A plug-in supply, 73.5 mm wide and 185 long, needs a lid that closes it above its tray's 0.8 mm walls, which end at z30 but rise to the lid's roof ahead of y29.3 on the left and y13 on the right, and lets 2.8 l/s of air out at the rear. A window in the tray's right wall, y100–111, goes on up into the lid to z34.5. Measured from left side, face and underside (x, y, z), M3 flat-head screws hold it through both sides at y64 and y161, z33.3, and two face tabs, 6×0.8, enter it at x49.5 and x58.5; a fan 40 high fills x1.4–41.4 back to y28.8, and four earthing fingers, 4.5 wide at 9 pitch about x36.75, rise through the lid at y41.5–51. Parts inside reach z37.3, a 0.4 mm film lies between them and the lid, a circuit board leaves the rear with its top at z9.3, and the bay's roof, just over z40, must slide forward over lid and fan without catching; 60,000 are made yearly.

The lid is pressed from 0.8 mm galvanised steel in a progressive die. Its roof lies at 39 mm, which leaves 0.5 mm between the film and the parts inside, but the fan stands 1 mm higher. The roof is therefore open round the fan, and behind it a 12 mm wide tongue is bent up as a ramp, 1 mm over 5 mm of length, to lift the bay's roof across the step.

Skirts come down to the tray's walls in the same plane. The screw heads are of the undercut kind, whose 0.55 mm cone fits within the sheet and sits flush.

The rear is folded down as a grille of 48 holes, 4.8 × 4.4 mm. That is about 1,000 mm², so the air leaves at 2.8 m/s. The grille ends 2 mm above the board, and its free edge is turned in as a stiffening rim. At the front, a short lip continues the roof past the slots, so that they close round the face tabs.

CAD program (CadQuery, mm):

```python
"""Cover."""

from math import tan
import cadquery as cq

W, L, H = 73.5, 185, 39
T, R, RELIEF = 0.8, 0.8, 1.0  # sheet, inside radius, bend relief
BEND = T + R
SEAM_Z, SKIRT_Y = 30, 13
CASE_SCREW_Y, CASE_SCREW_Z = (64, 161), 33.3  # the same on both sides
CASE_HEAD, CONE_DEPTH = 5, 0.55  # undercut countersunk heads
SIDE_WINDOWS = [((100, 111), (15.5, 34.5)), ((153, 171), (18.5, 26))]
SKIRT_HOLE = (129.5, 33.3, 3)
FACE_TAB_X, FACE_TAB_W, COVER_LIP = (49.5, 58.5), 6, 1.3
VENT, VENT_PITCH, VENTS, GRILLE_RIM = (4.8, 4.4), (5.8, 5.4), (12, 4), 4
RAMP_X, RAMP_W, RAMP_L = 10, 12, 5
SPRING_W = 4.5
SPRING_PITCH = 9
SPRING_Y = (30.5, 41.5, 47, 51)
FAN = 40
FAN_DEPTH = 28
FAN_X = 21.4
BAY_X, BAY_Y = FAN_X + FAN / 2 + 0.4, T + FAN_DEPTH + 0.5
INLET_X = 54
INLET_CUT = (20, 27.5)
PCB, EDGE_Z = 1.6, 8.5  # CRPS: the middle of the card edge over the underside
BOARD_TOP = EDGE_Z + PCB / 2
GRILLE_Z = BOARD_TOP + 2


def bent(workplane, line, t=T, r=R):
    """Section of a sheet whose middle follows a line of straights."""
    points = [cq.Vector(*point) for point in line]
    middle = [(points[0], (points[1] - points[0]).normalized())]
    for before, corner, after in zip(points, points[1:], points[2:]):
        into, out = (corner - before).normalized(), (after - corner).normalized()
        setback = (r + t / 2) * tan(into.getAngle(out) / 2)
        middle += [(corner - into * setback, into), (corner + out * setback, out)]
    middle.append((points[-1], (points[-1] - points[-2]).normalized()))

    left, right = (
        [(p.x - d.y * offset, p.y + d.x * offset) for p, d in middle]
        for offset in (t / 2, -t / 2)
    )
    section = workplane.moveTo(*right[0])
    for side in (left, right[::-1]):
        section = section.lineTo(*side[0])
        for start, end in zip(side[1:-1:2], side[2:-1:2]):
            section = section.lineTo(*start).tangentArcPoint(end, relative=False)
        section = section.lineTo(*side[-1])
    return section.close()


def block(xs, ys, zs):
    size = [abs(b - a) for a, b in (xs, ys, zs)]
    return cq.Workplane(origin=(min(xs), min(ys), min(zs))).box(*size, centered=False)


def span(middle, width):
    return middle - width / 2, middle + width / 2


SPRING_XS = [SPRING_PITCH * (i - 1.5) for i in range(4)]

top = H - T / 2
cover = bent(
    cq.Workplane("XZ"),
    [(T / 2, SEAM_Z + 0.1), (T / 2, top), (W - T / 2, top), (W - T / 2, SEAM_Z + 0.1)],
).extrude(-L)
cover = (
    cover.cut(block((0, W), (0, SKIRT_Y + 0.2), (0, H)))
    .union(block((BAY_X, W), (0, SKIRT_Y + 0.2 - RELIEF), (H - T, H)))
    .union(block((BAY_X, W - BEND - 0.4), (0, SKIRT_Y + 1), (H - T, H)))
    .cut(block((0, BAY_X), (0, BAY_Y + 0.2), (0, H)))
)

# A lip over the inlet, whose slots take the tabs of the face
cover = cover.union(block(span(INLET_X, INLET_CUT[0]), (-COVER_LIP, 0), (H - T, H)))
for x in FACE_TAB_X:
    cover = cover.cut(block(span(x, FACE_TAB_W + 0.6), (-0.15, T + 0.15), (H - T, H)))
for x in SPRING_XS:
    cover = cover.cut(
        block(span(W / 2 + x, SPRING_W + 0.8), (SPRING_Y[1] - 0.5, SPRING_Y[3] + 1), (H - T, H))
    )

# A ramp leads the roof of the bay over the fan
foot = BAY_Y + 0.2 + RAMP_L
ramp = bent(
    cq.Workplane("YZ", origin=(RAMP_X, 0, 0)),
    [(foot + 2, top), (foot, top), (foot - RAMP_L, FAN - T / 2)],
).extrude(RAMP_W / 2, both=True)
cover = cover.cut(
    block(span(RAMP_X, RAMP_W + 2 * RELIEF), (0, foot + RELIEF), (H - T, H))
).union(ramp)

# Rear grille: its sides bear on the ends of the walls, and its foot is turned in as a rim
cover = cover.cut(block((0, W), (L - BEND, L), (H - BEND - 0.4, H)))
for xs in (0, BEND + 0.4), (W - BEND - 0.4, W):
    cover = cover.cut(block(xs, (L - BEND - 0.4, L), (H - BEND - 0.4, H)))
rear_bend = bent(
    cq.Workplane("YZ", origin=(W / 2, 0, 0)),
    [(L - 3, top), (L - T / 2, top), (L - T / 2, H - 3)],
).extrude(W / 2 - BEND - 0.4, both=True)
rim = bent(
    cq.Workplane("YZ", origin=(W / 2, 0, 0)),
    [(L - T / 2, SEAM_Z), (L - T / 2, GRILLE_Z + T / 2), (L - GRILLE_RIM, GRILLE_Z + T / 2)],
).extrude(W / 2 - 3, both=True)
cover = (
    cover.union(rear_bend)
    .union(block((T + 0.4, W - T - 0.4), (L - T, L), (SEAM_Z - 1, H - BEND - 0.4)))
    .union(block((0, W), (L - T, L), (GRILLE_Z + BEND + 0.4, SEAM_Z - 0.2)))
    .union(rim)
)
vents = (
    cq.Workplane("XZ", origin=(W / 2, L, (GRILLE_Z + H) / 2))
    .rarray(*VENT_PITCH, *VENTS)
    .rect(*VENT)
    .extrude(T)
    .edges("|Y")
    .fillet(0.6)
)
cover = cover.cut(vents).cut(block((W - T, W), *SIDE_WINDOWS[0]))

left_wall = cq.Workplane("ZY")
right_wall = cq.Workplane("YZ", origin=(W, 0, 0))
cover = (
    cover.copyWorkplane(right_wall)
    .pushPoints([SKIRT_HOLE[:2]])
    .hole(SKIRT_HOLE[2], T)
    .copyWorkplane(right_wall)
    .pushPoints([(y, CASE_SCREW_Z) for y in CASE_SCREW_Y])
    .cskHole(CASE_HEAD - 2 * CONE_DEPTH, CASE_HEAD, 90, T)
    .copyWorkplane(left_wall)
    .pushPoints([(CASE_SCREW_Z, y) for y in CASE_SCREW_Y])
    .cskHole(CASE_HEAD - 2 * CONE_DEPTH, CASE_HEAD, 90, T)
)

result = cover
```
